Inside a robot's wrist, a shaft must carry the last joint's drive along the tilt axis, right through the hollow input of the tilt reducer. That input turns at another speed and must not be touched.

Positions along the shaft, in mm from the outer face of the first bearing:

| Neighbour | From | To |
|---|---|---|
| Ball bearing 6002 | 0 | 9 |
| Mitre gear, 32 teeth | 10 | 29 |
| Hollow input, bore 18.5 | 82 | 162 |
| Ball bearing 6002 | 173 | 182 |
| Mitre gear, 20 teeth | 183 | 198 |

Both gears have 15 N6 bores with 5 mm keyways, and need 1 mm shims for setting. Peak torque is 18.3 N m, speed up to about 2,950 rpm. The shaft runs in grease. Build rate: 1,500 a year.

The hollow input leaves 18.5 mm. Stock of 17.46 mm passes it with 0.5 mm all round and needs no machining in the middle.

Both ends are turned down to 15 mm for gears and bearings, over 30 and 26.5 mm. This leaves shoulders 1.2 mm high, against which everything is pressed, with shims between. The second end must carry its mitre gear beyond the bearing, so its shoulder lies at 173 mm. The shaft is 199.5 mm long.

The seats are ground to m5, so the press fits carry the torque. A 5 mm key, 12 long, backs up each gear. Counting only the 12 mm left under a keyseat, 16 × 18,300 / (π × 12³) = 54 MPa.

Quenched and tempered 42CrMo4 carries this easily and needs no heat treatment after machining, so the slim shaft isn't bent by hardening.

The part in build123d (millimetres):

```python
"""Cross shaft."""

import math
from typing import NamedTuple
from build123d import *

Z = Vector(0, 0, 1)
CUT = Mode.SUBTRACT


def polar(radius, angle):
    return radius * math.cos(math.radians(angle)), radius * math.sin(math.radians(angle))


KEY_W, KEY_DEPTH, KEY_LENGTH = 5, 3, 12
LOW_KEY_DEPTH = 1.9
TIGHT = {15: 0.012, 17: 0.012, 25: 0.016, 30: 0.016, 50: 0.016}  # the seats on shafts are ground to m5


def outline(points):
    """A face through corners (x, y) or (x, y, fillet radius)."""
    with BuildSketch(mode=Mode.PRIVATE) as sketch:
        turn = sum(a[0] * b[1] - b[0] * a[1] for a, b in zip(points, [*points[1:], points[0]]))
        Polygon(*[p[:2] for p in (points if turn > 0 else points[::-1])], align=None)
        for x, y, radius in (p for p in points if len(p) == 3):
            fillet(sketch.vertices().sort_by_distance((x, y, 0))[0], radius)
    return sketch.face()


def oblong(x0, x1, y0, y1, radius=0):
    return [(x, y, radius) if radius else (x, y) for x, y in ((x0, y0), (x1, y0), (x1, y1), (x0, y1))]


def turned(points, place=Location(), mode=Mode.ADD, arc=360):
    """Revolves a profile of (radius, z) about the z of place."""
    revolve(place * Plane.XZ.location * outline(points), Axis.Z.located(place), arc, mode=mode)


def boss(place, d, start, end, spots=((0, 0),), mode=Mode.ADD):
    with Locations(*[place * Pos(x, y, (start + end) / 2) for x, y in spots]):
        Cylinder(d / 2, end - start, mode=mode)


BACKLASH = 0.05  # times the module


def flank(module, teeth, radius, backlash):
    """Half the angle that an involute tooth spans at a radius."""
    involute = lambda angle: math.tan(angle) - angle
    base = module * teeth / 2 * math.cos(math.radians(20))
    return math.degrees((math.pi / 2 - backlash) / teeth + involute(math.radians(20)) - involute(math.acos(min(base / radius, 1))))


def toothed(module, teeth, start, end, mode=Mode.ADD):
    """A wheel or a spline; taken away, the socket for that spline."""
    backlash, room = (0, 0.1) if mode == CUT else (BACKLASH, 0)
    radii = [module * (teeth / 2 + step) + room for step in (-1.25, -0.8, -0.2, 0.4, 1)]
    with BuildSketch(Plane.XY.offset(start), mode=Mode.PRIVATE) as section:
        with BuildLine():
            with BuildLine(mode=Mode.PRIVATE) as tooth:
                sides = [[polar(r, side * flank(module, teeth, r, backlash)) for r in radii] for side in (-1, 1)]
                for side in sides:
                    Spline(side)
                ThreePointArc(sides[0][-1], (radii[-1], 0), sides[1][-1])
                Line(sides[1][0], polar(radii[0], 360 / teeth - flank(module, teeth, radii[0], backlash)))
            add([Rot(Z=360 * k / teeth) * edge for k in range(teeth) for edge in tooth.edges()])
        make_face()
    extrude(section.sketch, end - start, Z, mode=mode)


class Shaft(NamedTuple):
    """Bright bar, or drawn tube of so thick a wall, measured along its link's axis. Each step is a diameter and its end; the largest stays
    as drawn, and gears and bearings are pressed on cold up to the shoulders. A spline is cut on the end that has its tip diameter.
    A tube may be reamed from both ends, to a diameter and a depth."""
    wall: float
    start: float
    steps: list
    keys: tuple
    spline: tuple = ()
    reamed: tuple = ()

    @property
    def bore(self):
        return self.wall and max(self.steps)[0] - 2 * self.wall

    @property
    def mouth(self):
        return self.reamed[0] if self.reamed else self.bore

    def spans(self):
        ends = [end - self.start for d, end in self.steps]
        return [(d, start, end) for (d, _), start, end in zip(self.steps, [0, *ends], ends)]

    def splined(self):
        return next(span for d, *span in self.spans() if math.isclose(d, self.spline[0] * (self.spline[1] + 2)))

    def seat(self, key):
        return next(d for d, end in self.steps if key < end)

    def key_floor(self, key):
        return self.seat(key) / 2 - (LOW_KEY_DEPTH if self.bore else KEY_DEPTH)


CROSS_SHAFT = Shaft(0, -110, [(15, -80), (17.462, 63), (15, 89.5)], (-90, 81))
SHAFT_LEAD, LEAD_SLOPE = 0.3, 4


def shaft_profile(bore, spans, stock=0):
    """The steps in (radius, z), with a lead-in on each edge of the two ends."""
    (first, _), *middle, (last, length) = [(d / 2, z) for d, *ends in spans for z in ends]
    lead, inside, run = SHAFT_LEAD + stock, bore / 2, SHAFT_LEAD * LEAD_SLOPE
    mouths = [(inside + SHAFT_LEAD, length), (inside, length - run), (inside, run), (inside + SHAFT_LEAD, 0)] if bore else [(0, length), (0, 0)]
    return [(first - lead, 0), (first, lead * LEAD_SLOPE), *middle, (last, length - lead * LEAD_SLOPE), (last - lead, length), *mouths]


def shaft(size):
    with BuildPart() as bar:
        turned(shaft_profile(size.mouth, [(d + TIGHT.get(d, 0), *ends) for d, *ends in size.spans()]))
        if size.reamed:
            turned(oblong(size.bore / 2, size.mouth / 2 + 1, size.reamed[1], size.spans()[-1][2] - size.reamed[1]))
        if size.spline:
            with BuildPart(mode=CUT):
                boss(Location(), 2 * max(size.steps)[0], *size.splined())
                with BuildPart(mode=CUT):
                    toothed(*size.spline, *size.splined())
        for key in size.keys:
            with BuildSketch(Plane.YZ.offset(size.key_floor(key))):
                with Locations((0, key - size.start)):
                    SlotOverall(KEY_LENGTH, KEY_W, rotation=90)
            extrude(amount=KEY_W, mode=CUT)
    return bar.part


def key_shape(width, height, length):
    """DIN 6885 A, lying along z with its underside on x = 0."""
    with BuildPart(mode=Mode.PRIVATE) as key:
        with BuildSketch(Plane.YZ):
            SlotOverall(length, width, rotation=90)
        extrude(amount=height)
    return key.part


key = key_shape(KEY_W, KEY_W, KEY_LENGTH)

result = shaft(CROSS_SHAFT)
```
